Background: a robot types on keyboards with a steel rod. Its stroke always ends at the same height, but keyboards don't, so the tip that touches the keys must give way on a spring.

What the tip has to do, with heights from the rod's lower end:
- Slide on the 5 mm rod by 10 mm without jamming.
- Hold a 2 mm pin, 8 mm long, across the rod's flat; the flat is 1.3 mm from the axis and runs from 7 to 19 mm up.
- House a spring under the rod, 4.5 mm outside, 20 mm long when the tip is free and 10 mm when pressed. It gives 2 to 4.2 N.
- Touch one key only at 19 mm pitch, and not scratch it.
- 1,200 a year; customers will wear it out and replace it.

Acetal slides dry on steel and is kind to keycaps, so one material does both jobs. Ground rod is sold at 10 mm, about half the key pitch, and that becomes the outside without machining. The lower edge is chamfered 1.5 mm, which leaves a 7 mm face on the key.

One 5.1 mm bore serves as guide and spring housing. It is 32 mm deep: 12 mm round the rod and 20 mm for the spring. Twelve millimetres is 2.4 times the rod's diameter, and it grows as the tip is pressed, so the tip doesn't tilt and jam. A 3 mm floor remains, for 35 mm in all.

The pin's hole crosses the bore 2.4 mm off the axis, 4 mm from the upper end. There the tip is 8.8 mm wide, so the 8 mm pin ends about flush with its skin.

The model, in FreeCAD:

```python
"""Rod tip, modelled upside down: z = 0 is its upper end, and z = 35 the face on the key. The free tip has the rod's lower end at z = 12."""

import FreeCAD as App
import Part
from FreeCAD import Vector

KEY_ROD = (5, 132)
ROD_TIP = (10, 35)
TIP_GUIDE = 12
TIP_PIN = (2, 8)
TIP_PIN_AT = (2.4, 4)
TIP_SPRING = (4.5, 20, 29)

tip = Part.makeCylinder(ROD_TIP[0] / 2, ROD_TIP[1])
tip = tip.makeChamfer(1.5, [e for e in tip.Edges if e.CenterOfMass.z > ROD_TIP[1] - 0.01])
bore = Part.makeCylinder((KEY_ROD[0] + 0.1) / 2, TIP_GUIDE + TIP_SPRING[1])
tip = tip.cut(bore)

pin_hole = Part.makeCylinder(
    TIP_PIN[0] / 2, ROD_TIP[0], Vector(TIP_PIN_AT[0], -ROD_TIP[0] / 2, TIP_PIN_AT[1]), Vector(0, 1, 0)
)
tip = tip.cut(pin_hole)

result = tip
Part.show(result)
```
